One side of a roller conveyor for cartons. The rollers push every carton against this rail, so it both carries and guides.

Datum: the rail's delivery end, on top of the legs.

- Length 1590 mm. Legs stand 50.8 mm from each end, with M8 threads 38 mm either side of that, 26 mm from the rail's centre plane toward the rollers.
- Thirteen rollers, 50 mm in diameter, with sprung 12 mm axle ends that need 4.5 mm of depth. The first is 153.3 mm from the datum, the rest follow at 108 mm; axes 51 mm up, 10° askew.
- A sensor's bar is held by one M6 screw at 190 mm, also 26 mm from the centre plane.
- A smooth guiding edge should stand 5 to 15 mm above the rollers. The outside is seen and touched.
- Load: 710 N spread along it, and a person leaning with 300 N.
- 300 a year.

An I profile gives each task its own part: the lower flange is screwed to the legs, the web takes the axles, and the upper flange guides cartons. In 6063-T6 it comes straight, with smooth edges, and needs only sawing and drilling.

It is 85 mm square, with 8 mm flanges and a 10 mm web. The rollers' tops are at 51 + 25 = 76 mm, so the flange stands 9 mm above them. Between the legs, 710 N gives 710 × 1.49 / 8 = 132 N m, or 2.4 MPa, and about 0.2 mm of sag. Leaning at mid-span adds 6 MPa sideways.

The axle holes are 12.2 mm and drilled at the rollers' 10°, so the axles enter squarely. They are blind, which keeps the outer face plain; the 10 mm web has room for the axle's end and the drill's point.

Four 9 mm holes and one of 6.6 mm go through the lower flange on the rollers' side. A jig places them all.

The model, in FreeCAD:

```python
"""Near rail. side: -1 the near rail, whose axle holes are blind, 1 the far one.

The delivery end lies at x = -660, and the rail runs from there toward -x. z = 0 is the top of the legs, and y = 0 the rail's centre plane, with the near rail's rollers toward +y.
"""

import math
import FreeCAD as App
import Part
from FreeCAD import Vector


def tan(angle):
    return math.tan(math.radians(angle))


CLEAR = {6: 6.6, 8: 9}
CONVEYOR_X0, CONVEYOR_X1, CONVEYOR_Y, CONVEYOR_TOP = -2250, -660, 397, 1017
I_RAIL = 85
I_WALL = 8
I_WEB = 10
LEG_W = 101.6
LEG_D = 88.9
LEG_XS, LEG_Y = (CONVEYOR_X0 + LEG_W / 2, CONVEYOR_X1 - LEG_W / 2), CONVEYOR_Y - LEG_D / 2
RAIL_SCREW_X, RAIL_SCREW_Y = 38, 26
ROLLERS = 13
ROLLER_PITCH = 108
ROLLER_Z = 983
AXLE_D = 12
SKEW, FIRST_ROLLER_X, WEB_Y = 10, -752, LEG_Y - I_WEB / 2  # the rollers lie askew, and steer cartons toward the near rail's flange
ROLLER_XS = [FIRST_ROLLER_X - ROLLER_PITCH * k for k in range(ROLLERS)]
SENSOR_Y = -250
SENSOR_BAR_X = round(FIRST_ROLLER_X - ROLLER_PITCH / 2 + SENSOR_Y * tan(SKEW))


def outline(points, x):
    """A face across the x axis through points (y, z, radius), each corner rounded to its radius."""
    arcs = []
    for before, here, after in zip([points[-1], *points], points, [*points[1:], points[0]]):
        corner, radius = Vector(x, here[0], here[1]), here[2]
        back, on = [(Vector(x, p[0], p[1]) - corner).normalize() for p in (before, after)]
        half = back.getAngle(on) / 2
        leg = radius / math.tan(half)
        crown = corner + (back + on).normalize() * (radius * (1 / math.sin(half) - 1))
        arcs.append((corner + back * leg, crown, corner + on * leg))
    edges = []
    for a, b in zip(arcs, [*arcs[1:], arcs[0]]):
        edges.append(Part.Arc(*a).toShape())
        edges.append(Part.LineSegment(a[2], b[0]).toShape())
    return Part.Face(Part.Wire(edges))


def drilled(d, depth):
    return Part.makeCylinder(d / 2, depth, Vector(0, 0, -depth))


def blind(d, depth, point=140):
    """A drilled or reamed hole that ends in the drill's point."""
    tip = Part.makeCone(d / 2, 0, d / 2 / tan(point / 2), Vector(0, 0, -depth), Vector(0, 0, -1))
    return drilled(d, depth).fuse(tip)


def i_section(x):
    r, web = I_RAIL / 2, I_WEB / 2
    half = [(r, 0, 1), (r, I_WALL, 1), (web, I_WALL, 3), (web, I_RAIL - I_WALL, 3), (r, I_RAIL - I_WALL, 1), (r, I_RAIL, 1)]
    return outline(half + [(-y, z, k) for y, z, k in half[::-1]], x)


AXLE_Z, AXLE_END = ROLLER_Z - CONVEYOR_TOP + I_RAIL, 4.5  # in the rail
side = -1

rail = i_section(CONVEYOR_X0).extrude(Vector(CONVEYOR_X1 - CONVEYOR_X0, 0, 0))

holes = []
for x in LEG_XS:
    for k in (-1, 1):
        holes.append(drilled(CLEAR[8], I_WALL).translated(Vector(x + k * RAIL_SCREW_X, -side * RAIL_SCREW_Y, I_WALL)))
holes.append(drilled(CLEAR[6], I_WALL).translated(Vector(SENSOR_BAR_X, -side * RAIL_SCREW_Y, I_WALL)))

if side < 0:
    axle_hole = blind(AXLE_D + 0.2, AXLE_END + 2.3, 118)
else:
    axle_hole = drilled(AXLE_D + 0.2, I_WEB + 4)
axle_hole.translate(Vector(0, 0, 2))
turn = App.Rotation(Vector(0, 0, 1), -SKEW) * App.Rotation(Vector(1, 0, 0), 90 * side)
for x in ROLLER_XS:
    place = App.Placement(Vector(x + side * WEB_Y * tan(SKEW), -side * I_WEB / 2, AXLE_Z), turn)
    holes.append(axle_hole.transformed(place.toMatrix()))

result = rail.cut(holes)
Part.show(result)
```
